A robot's wrist motor sits 336 mm behind the axis that it drives, and four spur gears in a row bridge the distance. This is the largest one, an intermediate gear that runs free on a fixed pin.

- Mating gears: module 2, 20° pressure angle, 52 teeth, 15 mm wide. One lies 130 mm in front, the other 130 mm behind.
- Bearing on the pin: double-row ball bearing, 25 x 42 x 13 mm. It must hold this gear in place along the axis too.
- Pitch-line speed: up to 7.5 m/s, with constant reversing.
- Tooth force: 590 N at peak on each side, so 1.2 kN on the bearing.
- Low inertia is wanted, because the motor has to reverse it in every move.
- It runs in oil.
- One per robot, 300 a year.

A distance of 130 mm from a 52-tooth gear of module 2 fixes 78 teeth. At 15 mm width, peak bending in a tooth is about 590/(15 × 2 × 0.43) = 46 MPa, low for case-hardened 16MnCr5. The flanks are hardened for wear and ground to run quietly at 7.5 m/s.

- **Windows:** eight 25 mm holes on a 104 circle take out almost 0.5 kg. About 11 mm of rim remains under the teeth, as much again round the hub, and nearly 15 mm between holes.
- **Bearing seat:** 0.02 mm tight on the 42 mm outer ring. A 2 mm lip stops the ring on one side and a circlip on the other.
- **Hub:** lip and bearing already use up the 15 mm width. The 56 mm hub therefore stands 4 mm higher, to make room for the circlip's groove and a shoulder beyond it.

The blank is turned and drilled first, then hobbed, hardened and ground.

CAD program (CadQuery, mm):

```python
"""J5 idler."""

import math
import cadquery as cq

SIDES = (-1, 1)  # right, left
BEARING_FIT = 0.02


class Gear:
    def __init__(self, module, teeth, width, backlash=0.12):
        self.module = module
        self.teeth = teeth
        self.width = width
        self.backlash = backlash

    @property
    def radius(self):
        return self.module * self.teeth / 2

    @property
    def tip(self):
        return self.radius + self.module


J5_IDLER = Gear(2, 78, 15)


def polar(r, angle):
    return r * math.cos(math.radians(angle)), r * math.sin(math.radians(angle))


def toothed(gear):
    """The outline of an involute spur gear of 20 degrees, a tooth on its x axis."""
    base, root, alpha = gear.radius * math.cos(math.radians(20)), gear.radius - 1.25 * gear.module, math.radians(20)

    def half(r):
        a = math.acos(min(base / r, 1))
        return math.degrees((math.pi * gear.module / 2 - gear.backlash) / (2 * gear.radius) + math.tan(alpha) - alpha - math.tan(a) + a)

    radii = [root + (gear.tip - root) * f for f in (0, 0.25, 0.5, 0.75, 1)]
    step = 360 / gear.teeth
    outline = cq.Workplane("XY")
    for k in range(gear.teeth):
        rising, falling = ([polar(r, k * step + s * half(r)) for r in radii] for s in SIDES)
        outline = outline.lineTo(*rising[0]) if k else outline.moveTo(*rising[0])
        outline = (
            outline.spline(rising[1:], includeCurrent=True)
            .lineTo(*falling[-1])
            .spline(falling[-2::-1], includeCurrent=True)
        )
    return outline.close()


IDLER_BEARING = (25, 42, 13)
IDLER_BORE, IDLER_LIP, IDLER_GROOVE, IDLER_HUB = IDLER_BEARING[1] - BEARING_FIT, 2, (44.5, 1.85), (56, 19)  # for a DIN 472 circlip 42 x 1.75
IDLER_TOP = IDLER_LIP + IDLER_BEARING[2]

gear = J5_IDLER
hub, top = IDLER_HUB

# toothed disc with its windows
piece = (
    toothed(gear)
    .extrude(gear.width)
    .faces(">Z")
    .workplane(origin=(0, 0, 0))
    .polarArray(104 / 2, 0, 360, 8)
    .hole(25)
)

# hub and bearing seat
piece = (
    piece.union(cq.Workplane("XY").circle(hub / 2).extrude(top))
    .faces(">Z")
    .workplane(origin=(0, 0, 0))
    .hole(IDLER_BORE, top - IDLER_LIP)
    .faces(">Z")
    .edges(cq.selectors.RadiusNthSelector(0))
    .chamfer(0.5)
)

# circlip groove and the opening inside the lip
groove = cq.Workplane("XY", origin=(0, 0, IDLER_TOP)).circle(IDLER_GROOVE[0] / 2).extrude(IDLER_GROOVE[1])
opening = cq.Workplane("XY").circle(19).extrude(IDLER_TOP)

result = piece.cut(groove).cut(opening)
```
